Forty of these pins are needed a year, two for each grinding machine, to hinge the ends of the link that drives its cross slide. At each end a fork has 14 mm cheeks with 12 mm holes, which lie from 8 to 22 mm on either side of its middle; between them sits the link's end, 15 mm thick, with a bronze bush of 12 mm bore. The link pulls and pushes with an estimated 300 N and turns on the pin by up to 6 degrees each way, 48 times a minute at most, amid coolant mist and grit.

The pin must stay still in the fork while the bush turns on it; otherwise the fork's holes would wear instead of the bronze. So it has two diameters, turned from C45 in one holding and ground.

The last 14 mm under the head measure 12.03 mm and are pressed into one cheek. The other 30 mm measure 11.96 mm. They slide freely through the first cheek and the bush, run in the bush, and rest in the far cheek, so only the last 14 mm need force.

A head 22 mm across and 2 mm thick stops the pin at the right depth.

Even if the far cheek gave no support, 300 N at 8 mm would bend the pin with 2,400 N mm, or about 14 N/mm². The bush carries 300 / (12 x 15) = 1.7 N/mm².

The model, in OpenSCAD:

```openscad
// Link pin.

$fn = 96;

PLAY = 0.04;
TIGHT = 0.03;
PIN_BUSH = [12, 16, 15];
CLEVIS_HALF = 22;

edge = 0.5;
slide_end = 8;
head_d = 22;
head_t = 2;

slide_r = (PIN_BUSH[0] - PLAY) / 2;
press_r = (PIN_BUSH[0] + TIGHT) / 2;
head_r = head_d / 2;
top = CLEVIS_HALF + head_t;

rotate_extrude()
    polygon([
        [0, -CLEVIS_HALF],
        [slide_r - edge, -CLEVIS_HALF],
        [slide_r, -CLEVIS_HALF + edge],
        [slide_r, slide_end],
        [press_r, slide_end],
        [press_r, CLEVIS_HALF],
        [head_r - edge, CLEVIS_HALF],
        [head_r, CLEVIS_HALF + edge],
        [head_r, top - edge],
        [head_r - edge, top],
        [0, top]
    ]);
```
